Background: a voltage-sensing circuit lies beside an aluminium busbar, and a small conductor has to bridge the two. Datum: centre of the circuit's copper land, on its upper face, x toward the bar.

Requirements:
- Soldered by reflow to the land, which is 13 mm along x and 18 mm across.
- Welded ultrasonically to the bar's top, 1.8 mm above the land. The bar's edge is at x = 11.5 mm.
- Carries 0.1 A and, in half the pieces, the bar's heat to a thermistor on the land whose near side is at x = -2.6 mm.
- In that half, passes under a frame through an opening 10.6 mm wide and 0.3 mm high, between x = 4.5 and 6 mm.
- A film is pressed down over it, so no steep steps or sharp corners.
- 100,000 a year.

The piece must take solder at one end and an ultrasonic weld to aluminium at the other. Nickel does both without plating. A strip 10 × 0.2 mm passes the frame's opening with 0.3 mm a side and 0.1 mm above, and its 2 mm² is ample for 0.1 A while still carrying heat.

It starts at x = -1 mm, 1.6 mm from the thermistor, and lies flat on the land. Then it climbs 1.8 mm at 45°, a slope the film can follow, and levels out just before the bar's edge. It ends at x = 17.5 mm, so 6 mm lies on the bar for the weld.

A progressive die pierces, trims, steps and cuts it off. The bends have a 0.4 mm inner radius, twice the thickness, and the corners are rounded to 1 mm to spare the film. A 2 mm hole over the land lets gas out of the solder.

CAD program (FreeCAD, mm):

```python
"""Output tab.

x counts from midway between a cell's terminals, 28 mm before the centre of the land; z from the land's upper face.
"""

import FreeCAD as App
import Part
from FreeCAD import Vector
from math import cos, radians, sin, tan

TERMINALS = 123
OUTPUT_T = 2
BAR_IN = 22  # from a terminal to the bar's edge that faces the circuit
BAR_EDGE = TERMINALS / 2 - BAR_IN
FPC_T = 0.2
TAB_W, TAB_T, TAB_R, TAB_BEND_R = 10, 0.2, 1, 0.4
TAB_FROM, TAB_KNEE, TAB_TO = 27, BAR_EDGE - 0.5, BAR_EDGE + 6  # from the top of the land up onto the busbar
TAB_HOLE_Y, TAB_HOLE_D = 30, 2  # vents the solder
RAMP = 45


def tab_line(bar_t):
    """Corners (x, z) of the middle plane of a tab that climbs onto a busbar so thick."""
    low, rise = TAB_T / 2, bar_t - FPC_T
    return [(TAB_FROM, low), (TAB_KNEE - rise / tan(radians(RAMP)), low), (TAB_KNEE, low + rise), (TAB_TO, low + rise)]


def arc_points(centre, r, angles):
    """Points in the XZ plane at these angles around a centre."""
    return [centre + Vector(r * cos(radians(a)), 0, r * sin(radians(a))) for a in angles]


def bent_section(line, radius, t):
    """Side view of a strip that is bent along this middle line."""
    (x0, z0), (x1, z1), (x2, z2), (x3, z3) = line
    r = radius + t / 2
    setback = r * tan(radians(RAMP / 2))
    foot = Vector(x1 - setback, 0, z1 + r)  # bend centres
    head = Vector(x2 + setback, 0, z2 - r)

    sides = []
    for d in (-t / 2, t / 2):  # underside, top
        a = arc_points(foot, r - d, (-90, -90 + RAMP / 2, -90 + RAMP))
        b = arc_points(head, r + d, (90 + RAMP, 90 + RAMP / 2, 90))
        sides.append([
            Part.makeLine(Vector(x0, 0, z0 + d), a[0]),
            Part.Arc(*a).toShape(),
            Part.makeLine(a[2], b[0]),
            Part.Arc(*b).toShape(),
            Part.makeLine(b[2], Vector(x3, 0, z3 + d)),
        ])
    under, top = sides
    start = Part.makeLine(Vector(x0, 0, z0 + t / 2), Vector(x0, 0, z0 - t / 2))
    end = Part.makeLine(Vector(x3, 0, z3 - t / 2), Vector(x3, 0, z3 + t / 2))
    return Part.Face(Part.Wire(under + [end] + top[::-1] + [start]))


bar_t = OUTPUT_T

section = bent_section(tab_line(bar_t), TAB_BEND_R, TAB_T)
tab = section.translated(Vector(0, -TAB_W / 2, 0)).extrude(Vector(0, TAB_W, 0))

# Round the four corners of the outline
corners = [e for e in tab.Edges if e.BoundBox.XLength < 1e-3 and e.BoundBox.YLength < 1e-3]
tab = tab.makeFillet(TAB_R, corners)

hole = Part.makeCylinder(TAB_HOLE_D / 2, 3 * TAB_T, Vector(TAB_HOLE_Y, 0, -TAB_T))
result = tab.cut(hole)
Part.show(result)
```
